Users set our laboratory oven from a strip below its door. Design that strip; 400 a year. It must come off forwards, to reach the controls and the lower hinge bolts. Measure back from the cabinet front, from centre, and up from the underside.

Controls, all 42 up:
- thermostat, 110 right: 6 mm shaft, two M4 screws 28 apart, knob skirt 38 mm, travel 270°
- signal lamp, centre: 22 mm neck
- snap-in switch, 110 left: opening 30.2 x 22.2.

Neighbours:
- cabinet lips, 214 each side, 1.2 thick; side walls behind them, 227.8 each side
- base flange's upper edge: 16 up
- base flange: face 2.4 back, screws 190 each side, 10 up
- front panel: face 41 back, M4 threads 110 each side, 77 up
- hinge foot: face 36 back, 181.5 to 212.5 left, running down behind the strip
- door: lower edge 94 up.

The strip closes the wiring bay from above as well and needs an earth point. It is wiped with alcohol and its scale must stay legible.

A scale that is wiped with alcohol for years should not be printed. I make the panel from bare 1.2 mm stainless 304 and let the laser engrave eleven ticks over 270°. They lie 20 to 24 mm from the shaft, so they show outside the 38 mm skirt.

Four bends give a face, a roof, an upstand and two turned-down ends. The face is 425 mm wide, 1.5 mm clear of each cabinet lip, and lies against the base's flange. The roof, 70 mm up, covers the wiring bay. The upstand rests on the front panel and ends 82.5 mm up, below the door. Four screws, all driven from the front, hold it.

The hinge foot stands in the way of a full-width roof. In front of it the roof therefore stops 35 mm back, 1 mm before the foot. If only the middle 350 mm ran on to the front panel, the bay would be open from above through slots 6 mm wide: 37.5 mm long at the right end, and 6.5 mm long beside the foot on the left. So roof and upstand run on to the front panel from 180.5 mm left to 212.5 mm right, which leaves 1 mm round the foot.

Behind each cabinet lip a gap of 15.3 mm stays open from above between strip and side wall, about 40 mm long. A strip that comes off forwards between the lips can't cover it, so both ends of the roof are turned down by 50 mm, to wall the wiring off from the gap. They end 20 mm up and pass over the base's flange with 4 mm to spare. Below them the bay is open to the gap sideways, but not from above. Room for the bends leaves 2.4 mm open between each end and the face, and 3.6 mm between the right end and the front panel. It also leaves three slits in the roof open from above, each 1.2 by 3.6 mm: one at each front corner and one at the right rear corner.

The lamp hole is 22.3 mm, and the switch snaps into its opening. A 4 mm hole in the roof takes the earth stud.

CAD program (CadQuery, mm):

```python
"""Control panel.

x runs back from the cabinet's front and y to the left from its centre;
z runs up from the bench, 20 mm below the cabinet's underside.
"""

import cadquery as cq

BOTH = (-1, 1)
CLEAR = 5
WIDTH = 458
FOOT_H = 20
SKIN = 1.2
PANEL_T = 3
FRONT_LIP = 15
RIM_X = 36
RIM_T = 11
SHELL_X = RIM_X + RIM_T
SPACER_H = 3
PANEL_X = SHELL_X - SPACER_H - PANEL_T
HINGE_T = 5
HINGE_FOOT_Y = 181.5  # the foot's edge towards the middle
CONTROL_Z, CONTROL_TOP, CONTROL_PITCH, DIAL_SWEEP, TICK_R, TICK_L = 62, 90, 110, 270, 22, 4
CONTROL_W = WIDTH - 2 * FRONT_LIP - 3  # it comes out forward, between the lips

# places seen from the front, as (y, z); the earth stud's is on the roof, as (x, y)
THERMOSTAT, LAMP, SWITCH = ((k * CONTROL_PITCH, CONTROL_Z) for k in (-1, 0, 1))
THERMOSTAT_SCREWS = [(THERMOSTAT[0] + s * 14, CONTROL_Z) for s in BOTH]
CONTROL_EARTH = (18, 40)
CONTROL_SCREWS = [(s * 110, CONTROL_TOP + 7) for s in BOTH]
FRONT_SCREWS = [(s * 190, FOOT_H + 10) for s in BOTH]

engraved = True

# front and top, bent at an inner radius of SKIN
bend = 3 * SKIN
top_end = PANEL_X - HINGE_T - 1
panel = (
    cq.Workplane("XZ")
    .moveTo(SKIN, FOOT_H)
    .lineTo(SKIN, CONTROL_TOP - 2 * SKIN)
    .tangentArcPoint((bend, CONTROL_TOP), relative=False)
    .lineTo(top_end, CONTROL_TOP)
    .lineTo(top_end, CONTROL_TOP - SKIN)
    .lineTo(bend, CONTROL_TOP - SKIN)
    .tangentArcPoint((2 * SKIN, CONTROL_TOP - 2 * SKIN), relative=False)
    .lineTo(2 * SKIN, FOOT_H)
    .close()
    .extrude(CONTROL_W / 2, both=True)
)

# rear lip, bent upwards; it runs from the right end to 1 mm beside the hinge foot
lip_right, lip_left = -CONTROL_W / 2, HINGE_FOOT_Y - 1
lip = (
    cq.Workplane("XZ", origin=(0, (lip_right + lip_left) / 2, 0))
    .moveTo(20, CONTROL_TOP - SKIN)
    .lineTo(PANEL_X - 2 * SKIN, CONTROL_TOP - SKIN)
    .tangentArcPoint((PANEL_X, CONTROL_TOP + SKIN), relative=False)
    .lineTo(PANEL_X, CONTROL_TOP + 12.5)
    .lineTo(PANEL_X - SKIN, CONTROL_TOP + 12.5)
    .lineTo(PANEL_X - SKIN, CONTROL_TOP + SKIN)
    .tangentArcPoint((PANEL_X - 2 * SKIN, CONTROL_TOP), relative=False)
    .lineTo(20, CONTROL_TOP)
    .close()
    .extrude((lip_left - lip_right) / 2, both=True)
)
panel = panel.union(lip)

# ends of the roof, turned down; slits as wide as the sheet is thick part them from the other bends
end_y, end_z = CONTROL_W / 2, CONTROL_TOP - 50  # passes over the base's flange
lip_bend = PANEL_X - 2 * SKIN
room = (
    cq.Workplane("XY", origin=((bend + lip_bend) / 2, 0, CONTROL_TOP))
    .pushPoints([(0, s * end_y) for s in BOTH])
    .rect(lip_bend - bend, 2 * bend)
    .extrude(2, both=True)
)
panel = panel.cut(room)
for s, rear in ((1, top_end), (-1, lip_bend - SKIN)):
    end = (
        cq.Workplane("YZ", origin=(bend + SKIN, 0, 0))
        .moveTo(s * (end_y - 10), CONTROL_TOP)
        .lineTo(s * (end_y - 2 * SKIN), CONTROL_TOP)
        .tangentArcPoint((s * end_y, CONTROL_TOP - 2 * SKIN), relative=False)
        .lineTo(s * end_y, end_z)
        .lineTo(s * (end_y - SKIN), end_z)
        .lineTo(s * (end_y - SKIN), CONTROL_TOP - 2 * SKIN)
        .tangentArcPoint((s * (end_y - 2 * SKIN), CONTROL_TOP - SKIN), relative=False)
        .lineTo(s * (end_y - 10), CONTROL_TOP - SKIN)
        .close()
        .extrude(rear - bend - SKIN)
    )
    panel = panel.union(end)


def pierce(plane, origin, places, d):
    """Pins that cut holes through the sheet at these places."""
    return cq.Workplane(plane, origin=origin).pushPoints(places).circle(d / 2).extrude(4, both=True)


front = (SKIN, 0, 0)
panel = (
    panel.cut(pierce("YZ", (PANEL_X, 0, 0), CONTROL_SCREWS, CLEAR))
    .cut(pierce("YZ", front, FRONT_SCREWS, CLEAR))
    .cut(pierce("YZ", front, THERMOSTAT_SCREWS, 4.5))
    .cut(pierce("YZ", front, [THERMOSTAT], 10))
    .cut(pierce("YZ", front, [LAMP], 22.3))
    .cut(pierce("XY", (0, 0, CONTROL_TOP), [CONTROL_EARTH], 4))
    .cut(cq.Workplane("YZ", origin=front).center(*SWITCH).rect(30.2, 22.2).extrude(2, both=True))
)

if engraved:
    ticks = (
        cq.Workplane("YZ", origin=front)
        .center(*THERMOSTAT)
        .polarArray(TICK_R, -45, DIAL_SWEEP, 11)
        .rect(TICK_L, 0.3)
        .extrude(0.3)
    )
    panel = panel.cut(ticks)

result = panel
```
